- Purpose: to back up a bronze guide bush in the lock of a drum lifter.
- The bush is 16 mm outside and 27 mm long. Its first 8 mm sit in a stainless bracket plate; the rest stands out in front.
- A 12 mm lock pin slides in the bush. When locked, it touches only the front 11 mm of the bore.
- Load: 1.2 kN sideways on the pin, 24.5 mm in front of the plate.
- Room: a turning disc passes 3 mm in front of the bush's end. Four M4 threads break through the plate 15.6 mm from the axis and must stay open.
- Wiped down daily.
- Needed: 20 a year.

The pin presses on the bush exactly where the plate no longer holds it. Unsupported, the thin bronze would take the whole bending load in front of the plate.

A ring round the bush carries it to its end: 27 - 8 = 19 mm long, flush with the bush, so the 3 mm to the disc stay free. At 22 mm outside, the ring has 3 mm of wall. At the plate the moment is 1.2 kN x 24.5 mm = 29 N m, which gives about 39 MPa in the ring alone. It also stays 2.5 mm clear of the M4 threads.

It is a slice of stainless 304 round bar, welded to the plate. The 16 mm seat is drilled and reamed through ring and plate together after welding. Two bores made separately would never line up well enough for one pressed bush.

The part in FreeCAD (millimetres):

```python
"""Lock boss."""

import FreeCAD as App
import Part
from FreeCAD import Vector

DISC_Y = 30
CYLINDER_Y = 0
BRACKET_T = 8
LOCK_GAP = 3  # between bush and disc
BUSH_END = DISC_Y - LOCK_GAP  # the withdrawn pin ends flush with its bush
BUSH_D = 16
BUSH_L = BUSH_END - CYLINDER_Y
LOCK_BOSS_D = 22


def rod(d, z0, z1):
    return Part.makeCylinder(d / 2, abs(z1 - z0), Vector(0, 0, min(z0, z1)))


bore = BUSH_D
outside = LOCK_BOSS_D
height = BUSH_L - BRACKET_T

part = rod(outside, 0, height)
part = part.cut(rod(bore, 0, height))

result = part
Part.show(result)
```
